The open underside of a camera hood, 549 mm wide and 617 mm deep, is closed by a frame that holds two light panels. The hood's front and side walls are welded to its edges, and the hood's rear plate stands against the fourth. Each panel is 552 x 290 mm, weighs 2 kg and hangs below the frame from four M4 screws on a 535 x 260 mm pattern, driven from below. From the front edge, the panels' centres lie at 144 and 436 mm. A camera lens, 36 mm in diameter, looks down through the middle of each panel, and the panel's lead rises 200 mm to the side of that. The hood overhangs its posts, so mass counts. 150 are made a year.

Mass decides the shape. A full sheet of this size, 3.04 mm thick, would weigh 2.8 kg at the end of an overhang. Two windows of 482 x 240 mm take out 1.9 kg of it, and the lenses and leads pass through them without holes of their own.

What remains is a border 33.5 mm wide at the sides, 24 mm at the front and 61 mm at the rear, with a 52 mm bar between the windows. Every panel screw lands on this border. Window corners are rounded to 12 mm.

The frame is 5052 aluminium, laser-cut flat, welded to the hood and coated with it. Nobody can hold a nut inside the closed hood, so eight M4 clinch nuts are pressed in from above, in 5.4 mm holes. The side holes keep 4 mm of metal to the edge. A panel can then be changed from below with a hex key.

The part in CadQuery (millimetres):

```python
"""Light frame. The origin is in the middle of its underside, with y toward the rear and z up; LIGHT_Y and MAST_Y count from the front edge."""

import cadquery as cq

CLINCH = {4: (5.4, 7.9), 5: (6.4, 8.7)}  # self-clinching nut: shank, body
MAST_Y = 660
BAR_W = 80
HOOD = (549, 617, 139)
HOOD_PLATE = 3.04
LIGHT = (552, 290)
LIGHT_Y = (144, 436)
LIGHT_SCREWS = (535, 260)

HOOD_Y = MAST_Y - BAR_W / 2 - HOOD_PLATE - HOOD[1] / 2

centres = [(0, y - HOOD_Y) for y in LIGHT_Y]
screws = [
    (x + i * LIGHT_SCREWS[0] / 2, y + k * LIGHT_SCREWS[1] / 2)
    for x, y in centres
    for i in (-1, 1)
    for k in (-1, 1)
]

openings = (
    cq.Workplane("XY")
    .pushPoints(centres)
    .rect(LIGHT[0] - 70, LIGHT[1] - 50)
    .extrude(HOOD_PLATE)
    .edges("|Z")
    .fillet(12)
)

frame = (
    cq.Workplane("XY")
    .rect(*HOOD[:2])
    .extrude(HOOD_PLATE)
    .edges("|Z")
    .fillet(1)
    .cut(openings)
    .faces(">Z")
    .workplane(origin=(0, 0, HOOD_PLATE))
    .pushPoints(screws)
    .hole(CLINCH[4][0])
)

result = frame
```
